A leg runs from a drone's hub down to a skid, leaning 22° outward, with a cross rail joined to it on the way.

Distances run down the leg's axis from the hub's underside.
- Hub bracket: 22.1 mm bore from 12 to 48 mm, with an M3 cross bolt at 26 mm, fore and aft.
- Rail clamp: made for a 22 mm tube, M3 bolt at 177 mm, fore and aft.
- Skid joint: M3 bolt at 554.6 mm, square to the other two. The skid's axis is at 584.6 mm, and the skid is 20 mm across.
- Hard landing: 454 N straight up at the skid. The leg must not stay bent, even if the rail gives no help.
- Wet grass, grit; 600 a year.

Bracket and clamps call for a 22 mm tube, so strength must come from wall and alloy.

The landing load acts 201 mm to the side of the bracket's mouth: 454 N × 201 mm = 91 N·m. A 1.5 mm wall has a section modulus of 464 mm³, so the stress is 197 MPa. Ordinary 6061 yields near 275 MPa, which is a thin margin for hard landings. 7075-T6, at about 500 MPa, gives two and a half times.

The tube is sawn to 562 mm. It reaches from the bracket's floor to about half a millimetre short of the skid. Three 3.2 mm holes are drilled through both walls. The upper two run fore and aft, along the neutral axis of the landing's bending, so they cost little strength. The lowest is turned to suit the skid joint, where the bending is small. Anodising resists wet and grit.

CAD program (build123d, mm):

```python
"""Leg. Its upper end lies on z = 0."""

import math
from build123d import *

ARM_Z = 590  # the arms' axes above the floor
HUB_T = 2
HUB_GAP = 50
GEAR_WALL = 1.5
FOAM_D = 42
LEG_D = 22
LEG_L = 562
SPLAY = 22
BRACKET_FLOOR = 12
BRACKET_BOLT_Z = -26
BOLT_HOLE = 3.2
TEE_BOLT = 30
CLAMP_BOLTS = (28, 32)
RAIL_Z = 373
FLOOR_Z = ARM_Z - HUB_GAP / 2
BOTTOM_Z = FLOOR_Z - HUB_T
SKID_Z = FOAM_D / 2
SIN, COS, TAN = (f(math.radians(SPLAY)) for f in (math.sin, math.cos, math.tan))
LEG_TO_SKID = (BOTTOM_Z - SKID_Z) / COS
LEG_TO_RAIL = (BOTTOM_Z - RAIL_Z) / COS
LEG_HOLES = (BRACKET_BOLT_Z + BRACKET_FLOOR, BRACKET_FLOOR - LEG_TO_RAIL + CLAMP_BOLTS[0], BRACKET_FLOOR - LEG_TO_SKID + TEE_BOLT)
CUT = Mode.SUBTRACT


def tube(d, wall, length):
    with BuildPart() as piece:
        with BuildSketch():
            Circle(d / 2)
            Circle(d / 2 - wall, mode=CUT)
        extrude(amount=length)
    return piece.part


with BuildPart() as leg:
    with Locations((0, 0, -LEG_L)):
        add(tube(LEG_D, GEAR_WALL, LEG_L))
    for z, turn in zip(LEG_HOLES, ((90, 0, 0), (90, 0, 0), (0, 90, 0))):
        with Locations(Location((0, 0, z), turn)):
            Hole(BOLT_HOLE / 2)

result = leg.part
```
